A 5.7 kg gel battery stands on the deck of a mower that works on steep banks. Its base is already held sideways; your part keeps it from lifting out.

The battery is 181 mm long, 77 mm wide and 167 mm high. From the middle of its top, the terminals are at ±72 mm along the length, each 18 mm wide and 14 mm high. Two M6 rods come up beside the battery at ±53 mm across the width, and stand 13 mm above its top. Allow for jolts of 3 g, rain, and some acid mist. One goes into each machine, 150 a year.

A flat strap across the battery's middle, from rod to rod, does the job. A 3 g jolt lifts with 5.7 × 9.81 × 3 = 168 N. If all of that pushed at mid-span, the bending moment would be 168 × 106 / 4 = 4,450 Nmm. On a section of 30 × 4 mm that is 56 MPa, easy for S235.

The 30 mm width leaves 48 mm to the nearest edge of either terminal, which matters with a metal part. With 4 mm of thickness and a thin coat, 8.8 mm of rod still stands above it for a lock nut.

The ends are full rounds about the 6.6 mm holes, so the strap is 136 mm long and has no sharp corners to catch a hand or a cable. It is cut by laser in one pass, with no bending, and zinc plated against rain. The zinc alone would miss the need for acid mist, which eats it and lets the steel rust. So an acid-resistant powder coat, about 0.08 mm thick, goes over the zinc; the holes then still measure 6.4 mm and pass the M6 rods. The cut edges are deburred before plating, as powder lies thin on a sharp edge.

The model, in OpenSCAD:

```openscad
// Battery bar.

$fn = 96;

eps = 0.01;

clear_m6 = 6.6;
battery_rods = 106;
width = 30;
thickness = 4;

module at_rods() {
    for (side = [-1, 1])
        translate([0, side * battery_rods / 2, 0])
            children();
}

difference() {
    hull()
        at_rods()
            cylinder(d = width, h = thickness);

    // 6.4 mm once powder coated
    at_rods()
        translate([0, 0, -eps])
            cylinder(d = clear_m6, h = thickness + 2 * eps);
}
```
